A toothed belt in a robot's lift is tightened by a smooth idler, and this post carries it; 500 a year. It stands on a steel plate over a slot 10.2 mm wide, along which it shifts 12 mm, and an M8 bolt passes through it to a nut in the slot. The idler has a 12 mm bore, an inner sleeve of 18 mm outside diameter and 20 mm length, and a 40 mm roller; its lower end must be 16 mm above the plate. A 21 mm washer under the bolt's head closes it off. The belt pulls with about 500 N at the roller's middle. A set screw, 9 mm above the plate, pushes the post against that pull.

The belt's 500 N acts 26 mm above the plate and tries to tip the post by 13 N·m. A foot of 26 mm diameter bridges the slot, and the bolt's clamping force on it far outweighs that moment. The foot is 13 mm high, so the set screw meets solid steel at 9 mm.

Above it a collar of 16 mm diameter and 3 mm height carries only the idler's sleeve. Without it the foot would come within 0.5 mm of the roller. The journal is 11.98 mm thick and ends 0.4 mm below the sleeve's top, so that the washer clamps the sleeve and not the post.

With the 8.4 mm bolt hole through it, the journal's wall is 1.8 mm. At its root the belt bends it by 5 N·m, which gives about 39 MPa. That is easy for C45. The post is turned, drilled and parted off from bar, and its foot is faced in a second chucking.

CAD program (build123d, mm):

```python
"""Idler post."""

from build123d import *

BASE_Z = 132
BASE_T = 12
BASE_TOP = BASE_Z + BASE_T
HOUSING_L = 50
TAPER_T = 17
BALL_T = 13
BALL_Z = BASE_TOP - HOUSING_L
SPACER_T = 7
TAPER_Z = BALL_Z + BALL_T + SPACER_T
SPINDLE_Z = TAPER_Z + TAPER_T
SPINDLE_NECK_L = 20
SPINDLE_FLANGE_T = 9
PULLEY_Z = SPINDLE_Z + SPINDLE_NECK_L + SPINDLE_FLANGE_T
PULLEY_L = 20
IDLER_BORE = 12
IDLER_FOOT_D = 26


def chamfered(steps):
    """Points (radius, z) of a turned outline from steps (diameter, z) or (diameter, z, chamfer)."""
    corners, points = [Vector(s[0] / 2, s[1]) for s in steps], []
    for k, (step, corner) in enumerate(zip(steps, corners)):
        if len(step) > 2:
            points += [corner + (other - corner).normalized() * step[2] for other in (corners[k - 1], corners[(k + 1) % len(steps)])]
        else:
            points.append(corner)
    return [(p.X, p.Y) for p in points]


def section(steps):
    """Half section of a round piece, ready to revolve about z."""
    with BuildSketch(Plane.XZ) as half:
        Polygon(*chamfered(steps), align=None)
    return half.sketch


IDLER_FOOT_L = PULLEY_Z - BASE_TOP
IDLER_TOP = IDLER_FOOT_L + PULLEY_L - 0.4
IDLER_STEPS = [(8.4, 0), (IDLER_FOOT_D, 0, 0.5), (IDLER_FOOT_D, IDLER_FOOT_L - 3, 0.5), (16, IDLER_FOOT_L - 3), (16, IDLER_FOOT_L), (IDLER_BORE - 0.02, IDLER_FOOT_L), (IDLER_BORE - 0.02, IDLER_TOP, 0.5), (8.4, IDLER_TOP)]

with BuildPart() as post:
    revolve(section(IDLER_STEPS), Axis.Z)

result = post.part
```
